Sixty of these a year will pierce 6 mm holes in oiled 0.8 mm steel sheet of up to 410 N/mm², at 40 strokes a minute. The tool should last 1.5 million strokes, with 0.2 mm ground off the edges about every 200,000.

Measure everything from the punch's back, which bears on a hardened plate. The holder reaches from 0 to 20 mm. Its bore is 8 mm, with a 12 mm counterbore 5.1 mm deep at the back. With the tool open, a sprung plate with a 9 mm bore lies at 28 to 46 mm, and a guide plate with a 6.01 mm bore at 46 to 64 mm. Together they can move 8 mm toward the holder.

The die's bore is 6.09 mm, and we want 0.06 mm of cutting clearance a side. At the bottom of the stroke the die's face is at 58.8 mm for a third of the punches and at 57.3 mm for the rest, and each must enter by at least 1 mm. Solid stop blocks set this closed height, and the tool's forming punches bottom on the sheet there. Cutting takes 4.9 kN (π x 6 x 0.8 x 328 MPa); allow a tenth of that for pulling out.

A 6.09 mm die with 0.06 mm a side calls for a 5.97 mm punch. It is turned from D2, hardened to 60 HRC and ground, because the edge has to resist wear between regrinds. Cutting loads the thin end with 4,900 N / 28 mm² = 175 MPa.

The punch is 60 mm long, so when new it enters the lower dies by 1.2 mm and the higher ones by 2.7 mm. As regrinding shortens it, the closed height must be lowered to keep this: the stop blocks are ground down to suit, and the forming punches are shortened by as much as this one, but at their backs, since their working ends carry the form. The end is square, as it is the cutting edge.

The last 24 mm are straight, for two reasons. Regrinding the end then leaves the hole size unchanged. The guide plate, which can come back to 38 mm, also stays 2 mm clear of the thicker part that begins at 36 mm.

Behind that, a 4 mm cone leads to a 7.98 mm shank without a sharp step. The shank is a slip fit in the holder and passes freely through the 9 mm bore.

An 11 mm head, 5 mm high, stops the punch from being pulled out. It also spreads the cutting force to 52 MPa on the plate behind (4,900 N / 95 mm²).

The part in build123d (millimetres):

```python
"""Round punch."""

from build123d import *

PLAY = 0.03
SLIP = 0.02
COLLAR = 3
COLLAR_H = 5
SHANK_D = 8
POINT_D = 6
POINT_L = 24
PUNCH_L = 60


def collar(d, z=0):
    """The end of a profile: a collar that stands on z."""
    return [(d + COLLAR, z + COLLAR_H), (d + COLLAR, z), (0, z)]


ROUND_PUNCH = [(0, PUNCH_L), (POINT_D - PLAY, PUNCH_L), (POINT_D - PLAY, PUNCH_L - POINT_L),
               (SHANK_D - SLIP, PUNCH_L - POINT_L - 4), (SHANK_D - SLIP, COLLAR_H)] + collar(SHANK_D)
profile = ROUND_PUNCH

with BuildPart(mode=Mode.PRIVATE) as piece:
    with BuildSketch(Plane.XZ):
        Polygon(*[(d / 2, z) for d, z in profile], align=None)
    revolve(axis=Axis.Z)

result = piece.part
```
